An underwater vehicle measures steel thickness by pushing a probe against the wall. The guard surrounds the probe's tip, takes the push and sets the probe square. Datum: the front ends of four pillars, with the probe's axis as centre.

- Pillars: 8 mm outside, on a 35 mm radius, at top, bottom, left and right; M4 cap screws pass through them from the front.
- Probe: 30 mm across. Its soft membrane ends 11 mm ahead of the datum and must touch first, by about 1 mm.
- Nothing else may stand ahead of the guard's face.
- The vehicle's gripper is clamped beside the probe, 314 mm from axis to axis. Its closed jaws reach 243 mm ahead of the datum.
- Push: up to 310 N, at worst on one edge.
- It slides over rusty and fouled steel and mustn't scratch paint.
- The ground is 65 mm below the axis.
- 20 a year, in sea water.

Sliding on rough steel without marking paint calls for a slippery, tough plastic, so I rout the guard from acetal plate.

It is 10 mm thick, which leaves the membrane 1 mm proud. The M4 heads are 4 mm high and sit in counterbores 8 mm wide and 4.5 mm deep, half a millimetre under the face, with 5.5 mm of acetal beneath them.

The gripper does break the rule that nothing else stands ahead of the face: its jaws reach 243 - 10 = 233 mm beyond it, and keep the probe off any wide flat wall. No change to the guard mends that. The gripper must come off, and the vehicle be trimmed again, before such a wall is measured. The lead engineer has to choose: accept that work before each such job, or have the probe and its guard carried more than 233 mm further forward, clear of the jaws.

The shape is a 52 mm disc with four lobes out to the screws and a 30.6 mm hole for the probe. A tail runs down to 63 mm below the axis. It lengthens the base that squares the probe and stays 2 mm off the ground.

The worst push is 310 N on the lower edge of the tail's face, which its chamfer sets 61 mm below the axis, 26 mm past the lower screw. Across that screw about 33 mm of full-depth width remains, so the stress is 310 x 26 / (33 x 10² / 6) = 15 MPa, well within acetal's strength. Fillets of 3.5 mm blend the lobes and the tail into the disc.

A square outer edge at the front would catch on scale and fouling as the guard slides, so it has a 2 mm chamfer all round. At the lobes that still leaves 2 mm of flat face outside the counterbores.

CAD program (CadQuery, mm):

```python
"""Probe guard. Stands the probe square to the work."""

import math
import cadquery as cq

CLEAR = {2: 2.4, 2.5: 2.9, 3: 3.4, 4: 4.5, 5: 5.5, 6: 6.6}
PROBE_D = 30
PROBE_SCREW_R = 35
GUARD_T = 10
GUARD_BORE_D, GUARD_BORE_DEEP = 8, 4.5  # the screws' heads lie 0.5 under the guard's face


def mirrored(half):
    """The whole outline from its +x half."""
    return half + [(-x, y) for x, y in reversed(half)]


tail = (
    cq.Workplane("XY")
    .polyline(mirrored([(23, 0), (23, -37), (12, -54), (10, -63)]))
    .close()
    .extrude(GUARD_T)
)
for y, radius in ((-37, 20), (-54, 10), (-63, 3)):
    tail = tail.edges("|Z").filter(lambda e: abs(e.Center().y - y) < 0.01).fillet(radius)

guard = cq.Workplane("XY").circle(26).extrude(GUARD_T)
for angle in (0, 90):
    guard = guard.union(
        cq.Workplane("XY").slot2D(2 * PROBE_SCREW_R + 16, 16, angle).extrude(GUARD_T)
    )
guard = (
    guard.union(tail)
    .edges("|Z")
    .filter(lambda e: abs(math.hypot(e.Center().x, e.Center().y) - 26) < 0.01)
    .fillet(3.5)  # where lobes and tail leave the disc
)
guard = guard.faces(">Z").edges().chamfer(2)  # rides over scale and fouling

guard = (
    guard.faces(">Z")
    .workplane(origin=(0, 0, GUARD_T))
    .hole(PROBE_D + 2 * 0.3)
    .polarArray(PROBE_SCREW_R, 0, 360, 4)
    .cboreHole(CLEAR[4], GUARD_BORE_D, GUARD_BORE_DEEP)
)

result = guard
```
